This part closes the underside of a small servo's case, carries its control board and grips its lead; 50,000 are needed a year. Measured from the middle of the case's underside, the case above begins at z 2.7, is 29.5 x 12 mm outside and has 1 mm walls. Four 1.4 mm screws on a 26.5 x 9 mm pattern pass up through the part, and their heads (2.7 across, 1.16 high) may not stand proud. A motor, 10 mm across y and 8 along x, is centred at x -7.25; its back lies at z 2.2, its solder lugs reach z 1.2, and it must not drop by more than 0.5 mm. The board's underside lies at z 4.6; it is 9.6 mm wide from x -3 to 11.5, then 5.4 wide to 13.5. Three 1.1 mm cores leave side by side through a slot in the +x wall, 3.5 mm wide at its top, z 6.5, with sides leaning out 3° downward.

The part combines a lid, a board rest and a cable clamp, so one moulding in glass-filled nylon does all three, formed open side up without slides.

- **Shell:** 1 mm floor. The side walls are relieved to a 10.4 mm circle round the motor.
- **Screws:** the corners are cut open to z 1.2, so the 1.16 mm heads sit flush on 1.5 mm of material.
- **Lugs:** six lugs, 0.8 mm thick, rise inside the case walls with 0.1 mm to spare and locate the cover. The four side lugs and the one at the lead's end stop at z 4.6 and carry the board.
- **Motor:** two ribs end at z 2.0, 0.2 mm behind it, well inside the 0.5 mm allowed. They stand 3.5 mm either side of its axis, clear of the solder lugs.
- **Lead:** a tongue with 3° sides fills the slot from below. A ridge on it reaches z 5.65, which leaves 0.85 mm for a 1.1 mm core: a squeeze of 0.25 mm.

CAD program (FreeCAD, mm):

```python
"""Bottom cover."""

import math
import FreeCAD as App
import Part
from FreeCAD import Vector

MODULE = 0.3
BACKLASH = 0.08  # in a mesh: room for the scatter of the moulded seats, and for the gears' runout
STAGE_1 = (MODULE, 8, 31, BACKLASH)  # module, pinion's teeth, wheel's teeth, backlash
STAGE_4 = (MODULE, 8, 32, BACKLASH)
OUTPUT_X = 4.6
PIN_X = OUTPUT_X - STAGE_4[0] * (STAGE_4[1] + STAGE_4[2]) / 2
MOTOR_X = PIN_X - STAGE_1[0] * (STAGE_1[1] + STAGE_1[2]) / 2
CASE_L, CASE_W, CASE_R = 29.5, 12, 1.2
WALL, RIB, DRAFT = 1, 0.8, 0.5
SHUT_OFF = 3  # degrees, where the mould's halves slide shut on each other
EDGE_R = 0.4
ROOT_R = 0.3
COVER_Z = 2.7
DECK_Z = 18.2
FIT = 0.1  # a side, between mouldings
MOTOR_ROOM_D = 10.4  # reliefs in the side walls
SCREW_PITCH_X, SCREW_PITCH_Y = 26.5, 9
SCREW_SEAT_Z, SCREW_NOTCH_R = 1.2, 1.45
SCREW_CLEAR = 1.6
CEILING_Z = DECK_Z - WALL  # the deck's underside
MOTOR_FLATS = 8
MOTOR_L = 15
MOTOR_REST_Y = 3.5
BOARD_T = 0.8
BOARD_Z = 4.6
LUG_XS, LUG_L, END_LUG_L = (-1.6, 9.8), 1.6, 5  # the cover's lugs carry it
CORE_D = 1.1
LEAD_Z = BOARD_Z + BOARD_T + CORE_D / 2
LEAD_W, PINCH = 3 * CORE_D, 0.25  # a ridge squeezes the lead by so much
LEAD_SLOT_Z = LEAD_Z + CORE_D / 2
TOL = 1e-4


def slant(height):
    """How far a shut-off of this height leans."""
    return height * math.tan(math.radians(SHUT_OFF))


def grid(pitch_x, pitch_y):
    return [(i * pitch_x / 2, j * pitch_y / 2) for i in (-1, 1) for j in (-1, 1)]


def screw_places():
    return grid(SCREW_PITCH_X, SCREW_PITCH_Y)


def block(length, width, height, x, y, z):
    """A box that stands on z, centred on x and y."""
    return Part.makeBox(length, width, height, Vector(x - length / 2, y - width / 2, z))


def rounded_block(length, width, height, radius, x, y, z):
    """A block with round upright edges."""
    box = block(length, width, height, x, y, z)
    return box.makeFillet(radius, [e for e in box.Edges if e.BoundBox.ZLength > height / 2])


def drafted_block(length, width, height, taper, x, y, z):
    """A block whose sides lean in by taper degrees."""
    lean = height * math.tan(math.radians(taper))
    l, w = length / 2, width / 2
    wedge = Part.makeWedge(-l, 0, -w, lean - w, lean - l, l, height, w, w - lean, l - lean)
    wedge.rotate(Vector(0, 0, 0), Vector(1, 0, 0), 90)
    wedge.translate(Vector(x, y, z))
    return wedge


lug_x, lug_y = (size / 2 - WALL - FIT - RIB / 2 for size in (CASE_L, CASE_W))
lead_floor = LEAD_Z - CORE_D / 2

cover = rounded_block(CASE_L, CASE_W, COVER_Z, CASE_R, 0, 0, 0)
cover = cover.makeFillet(EDGE_R, [e for e in cover.Edges if e.CenterOfMass.z < TOL])

hollow_l, hollow_w = CASE_L - 2 * WALL, CASE_W - 2 * WALL
hollow = block(hollow_l, hollow_w, COVER_Z, 0, 0, WALL)
hollow = hollow.fuse(Part.makeCylinder(MOTOR_ROOM_D / 2, COVER_Z, Vector(MOTOR_X, 0, WALL)))
for x, y in screw_places():
    hollow = hollow.cut(Part.makeCylinder(SCREW_NOTCH_R + RIB, COVER_Z + 2, Vector(x, y, WALL - 1)))
hollow = hollow.removeSplitter()
corners = [
    e for e in hollow.Edges
    if e.BoundBox.ZLength > COVER_Z / 2
    and (abs(abs(e.CenterOfMass.x) - hollow_l / 2) < TOL or abs(abs(e.CenterOfMass.y) - hollow_w / 2) < TOL)
]
hollow = hollow.makeFillet(EDGE_R, corners)
hollow = hollow.makeFillet(ROOT_R, [e for e in hollow.Edges if abs(e.CenterOfMass.z - WALL) < TOL])
cover = cover.cut(hollow)

# Open corners take the screw heads.
for x, y in grid(SCREW_PITCH_X + 2 * SCREW_NOTCH_R, SCREW_PITCH_Y + 2 * SCREW_NOTCH_R):
    cover = cover.cut(rounded_block(4 * SCREW_NOTCH_R, 4 * SCREW_NOTCH_R, SCREW_SEAT_Z, SCREW_NOTCH_R, x, y, 0))
for x, y in screw_places():
    cover = cover.cut(Part.makeCylinder(SCREW_CLEAR / 2, COVER_Z + 1, Vector(x, y, 0)))

# Lugs enter the middle case and carry the board
for z0, z1, thickness, taper in ((WALL, COVER_Z, RIB + 4 * FIT, 0), (COVER_Z, BOARD_Z, RIB, DRAFT)):
    lugs = [
        drafted_block(LUG_L, thickness, z1 - z0, taper, x, side * lug_y, z0)
        for x in LUG_XS for side in (-1, 1)
    ]
    lugs += [drafted_block(thickness, END_LUG_L, z1 - z0, taper, side * lug_x, 0, z0) for side in (-1, 1)]
    cover = cover.multiFuse(lugs).removeSplitter()

# A tongue closes the lead's slot, and its ridge grips the lead
for thickness, z in ((WALL + 2 * FIT, BOARD_Z), (WALL, lead_floor)):
    foot = LEAD_W / 2 + slant(LEAD_SLOT_Z - COVER_Z)
    top = LEAD_W / 2 + slant(LEAD_SLOT_Z - z)
    points = [(-foot, COVER_Z), (foot, COVER_Z), (top, z), (-top, z), (-foot, COVER_Z)]
    profile = Part.Face(Part.makePolygon([Vector(CASE_L / 2, y, h) for y, h in points]))
    cover = cover.fuse(profile.extrude(Vector(-thickness, 0, 0))).removeSplitter()
ridge_l = LEAD_W - FIT
ridge = Part.makeCylinder(PINCH, ridge_l, Vector((CASE_L - WALL) / 2, -ridge_l / 2, lead_floor), Vector(0, 1, 0))
cover = cover.fuse(ridge).removeSplitter()

# Two ribs end just behind the motor, so that its nose can't leave the deck
ribs = [
    block(MOTOR_FLATS / 2, RIB, CEILING_Z - MOTOR_L - 2 * FIT - WALL, MOTOR_X, side * MOTOR_REST_Y, WALL)
    for side in (-1, 1)
]
cover = cover.multiFuse(ribs).removeSplitter()

result = cover
Part.show(result)
```
